Design the tool flange at the end of a robot arm; 1,500 a year.

The tool side is ISO 9409-1-50-4-M6: 63 mm outside, 31.5 mm centring bore, four M6 threads on a 50 mm circle at 45° and every 90°, and a 6 H7 dowel hole on that circle at 0°. This face is our zero.

The arm's last link ends 8 mm behind it. It is a hub made of two halves, with a 36 mm bore through a 5 mm end wall. Its four M4 threads lie on a 50 mm circle at 67.5° and every 90°, with a 4.02 mm dowel hole at 22.5°. Behind the wall there is free room.

Tools weigh 3 kg at most, centred up to 100 mm out. The joint can twist the flange with 20 Nm. Tools sit flat on the face, so nothing may stand proud of it.

With one face fixed by the standard and the other by the hub, the work lies in fitting two bolt patterns into one 50 mm circle. The hub's M4 screws sit 22.5° from the tool's holes, a chord of 9.75 mm. With 7.5 mm counterbores, that leaves 3 mm of metal to the M6 threads and to the dowel hole.

The disc is 8 mm thick. The M4 heads are sunk 4.3 mm, so they stay 0.3 below the face with 3.7 mm under them. The M6 threads run right through and have the full 8 mm, which aluminium needs.

A spigot of 35.96 mm, 3 mm long, enters the hub's bore and centres the flange across both halves. A 4 mm dowel, pressed into a 3.98 mm hole, takes the twist: 20 Nm at 25 mm is 800 N, or 64 MPa in shear.

It is turned from 6061-T6 so that spigot and centring bore run true, then drilled and anodised, with the fits masked.

The model, in CadQuery:

```python
"""Tool flange. Its face is z = 0."""

import cadquery as cq

PRESS = 0.02
SLIP = 0.04
LEAD_IN, SUNK_HEAD = 0.4, 4.3
CLEAR = {2: 2.4, 2.5: 2.9, 3: 3.4, 4: 4.5, 5: 5.5, 6: 6.6, 8: 9}

FLANGE_D, FLANGE_T, FLANGE_BORE, FLANGE_PCD, FLANGE_SPIGOT = 63, 8, 31.5, 50, (36, 3)  # ISO 9409-1-50-4-M6
FLANGE_DOWEL_HOLE = 6.01
FLANGE_SCREW_ANGLE, FLANGE_PIN_ANGLE, FLANGE_PIN = 67.5, 22.5, (4, 12)  # the flange's own screws and dowel

spigot = (FLANGE_SPIGOT[0] - SLIP) / 2
smallest, largest = cq.selectors.RadiusNthSelector(0), cq.selectors.RadiusNthSelector(-1)

part = (
    cq.Workplane("XY")
    .circle(FLANGE_D / 2)
    .extrude(-FLANGE_T)
    .faces("<Z")
    .workplane()
    .circle(spigot)
    .extrude(FLANGE_SPIGOT[1])
    .faces(">Z")
    .workplane()
    .hole(FLANGE_BORE)
)

# a lead-in on each square outer edge
part = part.edges(largest).chamfer(LEAD_IN)
part = part.edges(smallest).chamfer(LEAD_IN)
part = part.faces("<Z").edges(largest).chamfer(LEAD_IN)

part = (
    part.faces(">Z")
    .workplane(origin=(0, 0, 0))
    .polarArray(FLANGE_PCD / 2, 45, 360, 4)
    .hole(6)
    .pushPoints([(FLANGE_PCD / 2, 0)])
    .hole(FLANGE_DOWEL_HOLE)
    .polarArray(FLANGE_PCD / 2, FLANGE_PIN_ANGLE, 360, 1)
    .hole(FLANGE_PIN[0] - PRESS)
    .polarArray(FLANGE_PCD / 2, FLANGE_SCREW_ANGLE, 360, 4)
    .cboreHole(CLEAR[4], 7.5, SUNK_HEAD)
)

result = part
```
